A drone's landing leg is a pair of 3 mm laminate plates that must stand 44 mm apart, face to face, and act as one. We need the pillar that ties them together at each of six points per leg, 360 pillars a year.

At each end an M3 screw comes through a 3.4 mm hole in the plate. Most are 8 mm long and pass one plate. Some are 12 mm long and also pass a 3 mm cross plate. Both ends must come apart for repair.

The lowest two pillars also carry the skid's holder, which slides over them before the second plate goes on; its holes will be bored to suit you, up to 8 mm. When one end of the skid lands first, such a pillar takes 360 N crosswise, centred about 7 mm in from a plate. Keep it light.

The length is the given gap, 44 mm, and the square-turned ends keep the plates parallel. I turn the pillar from 6061-T6 bar, which is light and takes a thread directly.

Both ends are tapped M3, 8 mm deep. The screws reach in 5 mm through one plate and 6 mm through two, so neither bottoms. The drill goes 10 mm deep to give the tap room, and the middle stays solid.

The diameter is 6 mm. The crosswise load falls where the pillar is still threaded, with a section modulus of 19.9 mm³: 360 N × 7 mm / 19.9 mm³ = 127 MPa, under half the alloy's yield. It also leaves 1.5 mm of wall round the thread.

The end edges have 0.3 mm chamfers, so the skid's holder slides on easily.

CAD program (OpenSCAD, mm):

```openscad
// Leg spacer.

$fn = 96;

M3 = 3;
M3_CORE = 2.5;
M3_DEPTH = 8;
LEAD_IN = 0.3;
SPACER_D = 6;
SPACER_DRILLED = 10;
LEG_GAP = 44;
eps = 0.01;

length = LEG_GAP;
diameter = SPACER_D;

point = SPACER_DRILLED + 0.3 * M3_CORE;

module body() {
    r = diameter / 2;
    rotate_extrude()
        polygon([
            [0, 0], [r - LEAD_IN, 0], [r, LEAD_IN],
            [r, length - LEAD_IN], [r - LEAD_IN, length], [0, length]
        ]);
}

module bore() {
    rotate_extrude()
        polygon([
            [0, -eps], [M3 / 2, -eps], [M3 / 2, M3_DEPTH],
            [M3_CORE / 2, M3_DEPTH], [M3_CORE / 2, SPACER_DRILLED], [0, point]
        ]);
}

difference() {
    body();
    bore();
    translate([0, 0, length]) mirror([0, 0, 1]) bore();
}
```
